On top of a motor's brake sits an optical encoder, and it needs a lid against dust, stray light and loose wires. The datum is the brake's flat roof, on the shaft's axis. A circuit board 38 mm square, with 4 mm corner radii, stands 2 mm above the roof. A code wheel 24 mm across turns over it, its hub ending 11.2 mm up.

A cable socket 10.8 mm wide, 3.6 to 7.8 mm above the roof, faces the +x side; its plug must be fitted before the lid goes on. The roof has M3 threads at y = ±24.8 and is 43 mm wide in x. An outer cover leaves 57 mm across and 29 mm of height. The motor runs warm. 3,000 a year, with no load beyond handling.

A light lid with no load suits a thin moulding. Black PC-ABS blocks light and stands the warmth of the motor.

The box is 43 mm square and 14 mm high, with 1.5 mm walls. Inside it is 40 mm wide at the rim, which gives the board 1 mm all round. The ceiling is 12.5 mm up, so the turning hub clears it by 1.3 mm. Walls lean 1° inside and out to leave the mould, and the edges are rounded.

Two flat ears at y = ±24.8 take the M3 screws outside the box, clear of the board. They bring the length to 56 mm, just inside the outer cover.

A notch in the +x wall, 13 mm wide at the rim, 12 mm at the top and 8 mm high, is open below. The lid therefore drops straight down over the plugged-in cable. The notch stays open, so some dust and light can still enter there.

CAD program (FreeCAD, mm):

```python
"""Encoder cap."""

from math import radians, tan
import FreeCAD as App
import Part
from FreeCAD import Vector

CLEAR = {3: 3.4, 4: 4.5, 5: 5.5}
DRAFT = 1
BOARD_R = 4
CAP_W, CAP_H, CAP_WALL, CAP_EAR_Y, CAP_EAR_W, CAP_NOTCH = 43, 14, 1.5, 24.8, 6.4, (12, 8)


def rounded_square(width, radius, z):
    """A centred square wire with round corners at height z."""
    a = width / 2
    c = a - radius
    up = Vector(0, 0, 1)
    return Part.Wire([
        Part.makeLine(Vector(a, -c, z), Vector(a, c, z)),
        Part.makeCircle(radius, Vector(c, c, z), up, 0, 90),
        Part.makeLine(Vector(c, a, z), Vector(-c, a, z)),
        Part.makeCircle(radius, Vector(-c, c, z), up, 90, 180),
        Part.makeLine(Vector(-a, c, z), Vector(-a, -c, z)),
        Part.makeCircle(radius, Vector(-c, -c, z), up, 180, 270),
        Part.makeLine(Vector(-c, -a, z), Vector(c, -a, z)),
        Part.makeCircle(radius, Vector(c, -c, z), up, 270, 360),
    ])


def drafted_block(width, radius, height, top_fillet):
    """A rounded square block that narrows upwards, with its top edges filleted."""
    inset = height * tan(radians(DRAFT))
    block = Part.makeLoft([
        rounded_square(width, radius, 0),
        rounded_square(width - 2 * inset, radius - inset, height),
    ], True, True)
    top = [e for e in block.Edges if e.BoundBox.ZMin > height - 0.01]
    return block.makeFillet(top_fillet, top)


def encoder_cap_skin():
    skin = drafted_block(CAP_W, BOARD_R + 2.5, CAP_H, CAP_WALL + 0.8)
    # ears
    r, y = CAP_EAR_W / 2, CAP_EAR_Y
    slot = Part.Wire([
        Part.makeLine(Vector(r, -y, 0), Vector(r, y, 0)),
        Part.Arc(Vector(r, y, 0), Vector(0, y + r, 0), Vector(-r, y, 0)).toShape(),
        Part.makeLine(Vector(-r, y, 0), Vector(-r, -y, 0)),
        Part.Arc(Vector(-r, -y, 0), Vector(0, -y - r, 0), Vector(r, -y, 0)).toShape(),
    ])
    ears = Part.Face(slot).extrude(Vector(0, 0, CAP_WALL))
    return skin.fuse(ears).removeSplitter()


half = CAP_NOTCH[0] / 2
notch = Part.Face(Part.makePolygon([
    Vector(0, -half - 0.5, 0),
    Vector(0, half + 0.5, 0),
    Vector(0, half, CAP_NOTCH[1]),
    Vector(0, -half, CAP_NOTCH[1]),
    Vector(0, -half - 0.5, 0),
])).extrude(Vector(CAP_W, 0, 0))
notch = notch.makeFillet(1, [
    e for e in notch.Edges
    if e.CenterOfMass.z > CAP_NOTCH[1] - 0.01 and abs(e.CenterOfMass.x - CAP_W / 2) < 0.01
])

cap = encoder_cap_skin()
cap = cap.cut(drafted_block(CAP_W - 2 * CAP_WALL, BOARD_R + 1, CAP_H - CAP_WALL, 0.8))
cap = cap.cut(notch)
for y in (-CAP_EAR_Y, CAP_EAR_Y):
    cap = cap.cut(Part.makeCylinder(CLEAR[3] / 2, CAP_WALL, Vector(0, y, 0)))

result = cap.removeSplitter()
Part.show(result)
```
